- Needed: 100,000 a year, for an outdoor steel meter box that is open below until this part closes it.
- Datum: this part's underside, the box's centre line, and depth from the outside of the box's back.
- Back wall's inner face at depth 1.5. Side walls' inner faces at ±138.2, stepping in to ±136 from depth 88.6 on.
- Front cover's inner face at depth 106.3, removable. A rivet's tail, 6 across, stands 1.3 in from it, 32 right of the middle as seen from the front, and 0.8 up.
- Two tabs on the cover reach in through the side walls to ±131, at depth 97 to 100.4, with their undersides 14 up. As the cover comes off they pass out over the front edge, as low as 12.
- A lock plate, 31 wide, is welded below the front edge at the middle; its back end is at depth 96.5. The locked cover can pull it with 250 N.
- Conduit from below: three places side by side for fittings 90 across, holes up to 74.6. The outer two also serve 62.7, 49.7 and 34.5; the middle one 62.7, 44 and 28.2. Two small holes, 22.2 and 12.7.
- Rain that gets in must get out.

The part is a floor that must stay stiff although three large holes can be knocked out of it. I make it a pan in 1.52 mm galvanised DX51D, lanced and folded in a die, with its ends folded on a brake.

Flanges 13.5 high lie against the back and sides for spot welds. The side flanges stop at depth 86, before the walls step in. The seams stay unsealed and drain.

The lock's pull lands at the middle of the front edge. There the sheet turns up into a lip that runs from wall to wall as a beam, 11 high at its ends and 22 over the middle 180. The ends must stay that low, to let the cover's tabs out. I estimate 165 MPa in the corner at its end weld under 250 N. That is high, and to be tested.

The three knockouts sit 92.1 apart, so fittings of 90 clear each other by 2.1. At depth 50.7 such a fitting ends at 95.7, just behind the lock plate. Inside, the side flanges leave the outer ones a flat of only 86.

The model, in FreeCAD:

```python
"""Bottom. A pan. Its front lip is a beam from wall to wall, which bears a pull on the hasp."""

import math
import FreeCAD as App
import Part
from FreeCAD import Vector

T, R = 1.52, 1.52  # 16 gauge sheet, inside bend radius
BEND = T + R
WIDTH = 279.4
SIDE = WIDTH / 2
STEP = 2.2
FLANGE_H, FLANGE_END, LIP_H, LIP_DEPTH = 13.5, 86, 11, 104.5  # the bottom's flanges and front lip
CROWN_H, CROWN_TOP, CROWN_FOOT = 22, 180, 220  # the high middle of its front lip
KO_TIES = {74.6: 14, 62.7: 11, 49.7: 8, 44: 7, 34.5: 5, 28.2: 4, 22.2: 4, 12.7: 3}  # hole: width of its tie
KO_RINGS = (74.6, 62.7, 49.7, 34.5)  # outer two places: trade sizes 2 1/2, 2, 1 1/2 and 1
MIDDLE_RINGS = (74.6, 62.7, 44, 28.2)  # middle of the bottom: 2 1/2, 2, 1 1/4 and 3/4
KO_RISE, KO_RAMP, TIE_L = 0.8, 2.6, 3.4  # a joggle in the tie sets each ring half out, still wedged in the sheet
KO_CUT = 0.04  # the sheared faces touch and the powder seals them; drawn as a slit
BOTTOM_KOS = [((x, -T - 49.2), KO_RINGS if x else MIDDLE_RINGS) for x in (-92.1, 0, 92.1)]
BOTTOM_KOS += [((x, -T - 19), (d,)) for d, x in ((22.2, 46), (12.7, -46))]  # trade sizes 1/2 and 1/4

XZ = App.Rotation(Vector(1, 0, 0), 90)
YZ = App.Rotation(Vector(1, 1, 1), 120)


def both_sides(half):
    """A line that starts on the middle, with its mirror image."""
    return [(-x, y) for x, y in half[:0:-1]] + half[1:]


def strip(points, t=T, r=R):
    """Section of bent sheet about the corners of its middle line."""
    points = [Vector(x, y, 0) for x, y in points]
    runs = [(b - a).normalize() for a, b in zip(points, points[1:])]
    sides, starts, ends = [], [], []
    for side in (t / 2, -t / 2):
        shifts = [Vector(-u.y * side, u.x * side, 0) for u in runs]
        edges = []
        start = points[0] + shifts[0]
        starts.append(start)
        for i, corner in enumerate(points[1:-1]):
            u, v = runs[i], runs[i + 1]
            half_turn = u.getAngle(v) / 2
            trim = (r + t / 2) * math.tan(half_turn)
            inward = (v - u).normalize()
            center = corner + inward * ((r + t / 2) / math.cos(half_turn))
            a = corner - u * trim + shifts[i]
            b = corner + v * trim + shifts[i + 1]
            middle = center - inward * (a - center).Length
            edges.append(Part.LineSegment(start, a).toShape())
            edges.append(Part.Arc(a, middle, b).toShape())
            start = b
        end = points[-1] + shifts[-1]
        edges.append(Part.LineSegment(start, end).toShape())
        ends.append(end)
        sides.append(edges)
    first = Part.LineSegment(starts[1], starts[0]).toShape()
    last = Part.LineSegment(ends[0], ends[1]).toShape()
    return Part.Face(Part.Wire(sides[0] + [last] + sides[1][::-1] + [first]))


def tie_at(d):
    """How far a ring's tie lies from its middle."""
    return math.sqrt(d**2 - KO_TIES[d] ** 2) / 2


TIE_LINE = [(TIE_L / 2, 0), (KO_RAMP / 2, 0), (-KO_RAMP / 2, KO_RISE), (-TIE_L / 2, KO_RISE)]


def knockout(sheet, place, rings):
    """Lances rings, set out and back by turns. The place is the middle of the sheet, with x toward the ties."""
    for d in rings:
        width = KO_TIES[d]
        x, y = tie_at(d) - TIE_L / 2, -width / 2
        cut = Part.makeCylinder(d / 2, 2 * T, Vector(0, 0, -T))
        cut = cut.fuse(Part.makeBox(TIE_L, width, 2 * T, Vector(x, y, -T)))

        ring = Part.makeCylinder(d / 2 - KO_CUT, T, Vector(0, 0, KO_RISE - T / 2))
        ring = ring.cut(Part.makeBox(TIE_L, width, T, Vector(x, y, KO_RISE - T / 2)))
        tie = strip(TIE_LINE)
        tie.Placement = App.Placement(Vector(tie_at(d), width / 2, 0), XZ)
        ring = ring.fuse(tie.extrude(Vector(0, -width, 0))).removeSplitter()

        sheet = sheet.cut(cut.transformed(place.toMatrix()))
        sheet = sheet.fuse(ring.transformed(place.toMatrix())).removeSplitter()
        place = place * App.Placement(Vector(0, 0, KO_RISE), App.Rotation(Vector(1, 0, 0), 180))
    return sheet


BOTTOM_ACROSS = [(0, T / 2), (SIDE - 1.5 * T, T / 2), (SIDE - 1.5 * T, FLANGE_H)]
BOTTOM_ALONG = [(-1.5 * T, FLANGE_H), (-1.5 * T, T / 2), (T / 2 - LIP_DEPTH, T / 2), (T / 2 - LIP_DEPTH, LIP_H)]
LIP = [(CROWN_TOP / 2, CROWN_H), (CROWN_FOOT / 2, LIP_H), (SIDE - T - STEP, LIP_H), (SIDE - T - STEP, BEND)]

along = strip(BOTTOM_ALONG)
along.Placement = App.Placement(Vector(-(SIDE - T - BEND), 0, 0), YZ)
bottom = along.extrude(Vector(2 * (SIDE - T - BEND), 0, 0))

across = strip(both_sides(BOTTOM_ACROSS))
across.Placement = App.Placement(Vector(0, -(T + BEND), 0), XZ)
bottom = bottom.fuse(across.extrude(Vector(0, -(FLANGE_END - T - BEND), 0))).removeSplitter()

outline = [Vector(x, -LIP_DEPTH, h) for x, h in [(-x, h) for x, h in LIP] + LIP[::-1]]
lip = Part.Face(Part.makePolygon(outline + outline[:1]))
bottom = bottom.fuse(lip.extrude(Vector(0, T, 0))).removeSplitter()

for (x, y), rings in BOTTOM_KOS:
    place = App.Placement(Vector(x, y, T / 2), App.Rotation(Vector(1, 1, 0), 180))
    bottom = knockout(bottom, place, rings)

result = bottom
Part.show(result)
```
